Design the driven pulley on the end of a ball screw.

- Belt: HTD 5M, 400 mm long, 15 mm wide; 1:1 between shafts 140 mm apart.
- Shaft: 12 mm seat, 29.5 mm long, ending at a 15 mm shoulder; parallel key 4 x 4 x 25, standing 1.5 mm out of the shaft.
- The belt's middle runs 10.5 mm from the shoulder.
- The belt must not climb off either side.
- The pulley must come off by hand tools for bearing service.
- Torque 6.8 N m peak, both ways, up to 1,400 rpm, in a closed dry housing.
- Quantity 800 a year.

The belt has 80 teeth, and two runs of 140 mm use 56 of them. The remaining 24 wrap half round each pulley, so this one has 24 teeth.

I turn it from 6061-T6, then cut the teeth and the keyway. Aluminium is enough: on the key, 6.8 N m gives 1,130 N over about 21 x 1.5 mm, or 36 MPa.

The toothed part is 17 mm wide, 2 mm more than the belt. One 44 mm rim is solid with the pulley. The other side ends in a 30 mm seat below the tooth roots, so the tooth cutter can enter there before a separate flange ring is pressed on. A hub 38 mm across and 9 mm long, on the side away from the shoulder, holds two M4 set screws at 90°, one on the key and one on the shaft. Slackened, they free the pulley.

CAD program (build123d, mm):

```python
"""Screw pulley."""

from math import pi
from build123d import *

LEAD_IN = 0.5
EDGE_BREAK = 0.3
PULLEY_SEAT_D = 12
BELT_PITCH = 5
TEETH, PITCH_LINE, GROOVE_R, GROOVE_DEPTH, TIP_R = 24, 0.57, 1.6, 2.2, 0.5  # the HTD groove as one arc between two tip radii
PULLEY_R = round(TEETH * BELT_PITCH / (2 * pi) - PITCH_LINE, 2)
GROOVE_AT = PULLEY_R - GROOVE_DEPTH + GROOVE_R
TEETH_W = 17
RIM_D = 44
RIM_T = 1.5
HUB_D = 38
HUB_L = 9
RING_T = 2
RING_BORE = 30
RING_PRESS = 0.08
SCREW_KEY = (4, 2.5, 1.8)
SET_SCREW_Z = -TEETH_W / 2 - RIM_T - HUB_L / 2
DOWN = (Align.CENTER, Align.CENTER, Align.MAX)


def span(x, y, z, mode=Mode.ADD):
    """A box between two limits on each axis."""
    with Locations((sum(x) / 2, sum(y) / 2, sum(z) / 2)):
        Box(abs(x[1] - x[0]), abs(y[1] - y[0]), abs(z[1] - z[0]), mode=mode)


def bore(places, d, depth, lead_in=0):
    with Locations(*places):
        Cylinder(d / 2, depth, align=DOWN, mode=Mode.SUBTRACT)
        if lead_in:
            Cone(d / 2, d / 2 + lead_in, lead_in, align=DOWN, mode=Mode.SUBTRACT)


def turned(outline):
    """Revolves an outline of (radius, z) about z."""
    with BuildSketch(Plane.XZ) as section:
        Polygon(*outline, align=None)
    revolve(section.sketch, Axis.Z)


def pulley_outline(shaft):
    """z = 0 is the middle of the belt; the hub points to -z."""
    half, seat, c = TEETH_W / 2, (RING_BORE + RING_PRESS) / 2, LEAD_IN
    low, high = -half - RIM_T - HUB_L, half + RING_T
    return [(shaft / 2 + c, low), (HUB_D / 2 - c, low), (HUB_D / 2, low + c), (HUB_D / 2, -half - RIM_T), (RIM_D / 2, -half - RIM_T), (RIM_D / 2, -half),
            (PULLEY_R, -half), (PULLEY_R, half), (seat, half), (seat, high - EDGE_BREAK), (seat - EDGE_BREAK, high), (shaft / 2 + c, high), (shaft / 2, high - c), (shaft / 2, low + c)]


def radial(r, angle):
    return Rot(0, 0, angle) * Pos(r, 0, SET_SCREW_Z) * Rot(0, 90, 0)


shaft = PULLEY_SEAT_D
key = SCREW_KEY

with BuildPart() as wheel:
    turned(pulley_outline(shaft))
    with BuildSketch() as grooves:
        Circle(RIM_D / 2)
        Circle(PULLEY_R, mode=Mode.SUBTRACT)
        with PolarLocations(GROOVE_AT, TEETH):
            Circle(GROOVE_R)
        fillet([v for v in grooves.vertices() if abs(Vector(v).length - PULLEY_R) < 0.01], TIP_R)
    extrude(amount=TEETH_W / 2, both=True, mode=Mode.SUBTRACT)
    span((0, shaft / 2 + key[2]), (-key[0] / 2, key[0] / 2), (-RIM_D, RIM_D), Mode.SUBTRACT)
    bore([radial(HUB_D / 2, a) for a in (0, 90)], 4, HUB_D / 2)

result = wheel.part
```
